A pupil switches a robot on with a fingertip, from below. The slide switch is inside; this part brings its movement out through the shell. Distances are measured down from the underside of the switch's board.

- Switch body down to 3.5 mm. Its lever, 2 x 1.5 mm, ends at 6.5 mm and travels 2 mm along its long side.
- The shell's inner face is a flat at 5.1 mm and its outer face is at about 7.6 mm. The slot is 7 mm long and 4.6 mm wide, centred on the travel.
- The floor is 24 mm below the board, and the robot must not catch on mats.
- It may not come out through the slot or rub on the shell. The switch has its own end stops.
- 5,000 of them a year.

Two things shape this part: it must move with the lever and it must stay inside. A knob, 4 x 3.6 mm at its tip, has a blind hole 0.03 mm smaller than the lever each way, so it presses on and needs no other fixing. It ends at 8.5 mm, about 0.9 mm outside the shell: enough for a fingertip, and still over 15 mm from the floor.

A plate, 8.5 x 5.6 x 1 mm, lies between switch and shell. It is larger than the slot in both directions, so the knob can't be pulled out. It runs 0.1 mm below the switch body and 0.5 mm from the shell's flat. At each end of the travel it leaves only 0.25 mm of the slot uncovered.

At the ends the knob still has over 0.4 mm to the slot, so the switch's own stops work first. ABS is moulded, with the parting at the back of the plate and 1 degree of draft on the knob.

The model, in OpenSCAD:

```openscad
// Power slider. Pushed onto the switch's lever, and captive by its plate behind the shell; z runs from the board toward the belly

$fn = 96;

DRAFT = 1;  // degrees, the knob's
SWITCH_TRAVEL = 2;
KNOB_L = 4;
KNOB_W = 3.6;
KNOB_PLAY = 0.5;
SLIDER_Z = 3.6;  // the slider's plate, from the board
SLIDER_T = 1;
SLIDER_L = KNOB_L + 2 * SWITCH_TRAVEL + KNOB_PLAY;
SLIDER_W = KNOB_W + 2;

module block(x0, x1, y0, y1, z0, z1) {
    translate([x0, y0, z0])
        cube([x1 - x0, y1 - y0, z1 - z0]);
}

module rounded_rectangle(l, w, r) {
    offset(r = r)
        square([l - 2 * r, w - 2 * r], center = true);
}

// A centred rib with draft: l by w at its top, wider at its foot.
module rib(l, w, foot, top, lean = DRAFT) {
    spread = 2 * (top - foot) * tan(lean);
    translate([0, 0, foot])
        linear_extrude(height = top - foot, scale = [l / (l + spread), w / (w + spread)])
            square([l + spread, w + spread], center = true);
}

difference() {
    union() {
        translate([0, 0, SLIDER_Z])
            linear_extrude(height = SLIDER_T)
                rounded_rectangle(SLIDER_L, SLIDER_W, 1);
        rib(KNOB_L, KNOB_W, 4, 8.5);
    }
    block(-0.985, 0.985, -0.735, 0.735, 3, 6.5);
}
```
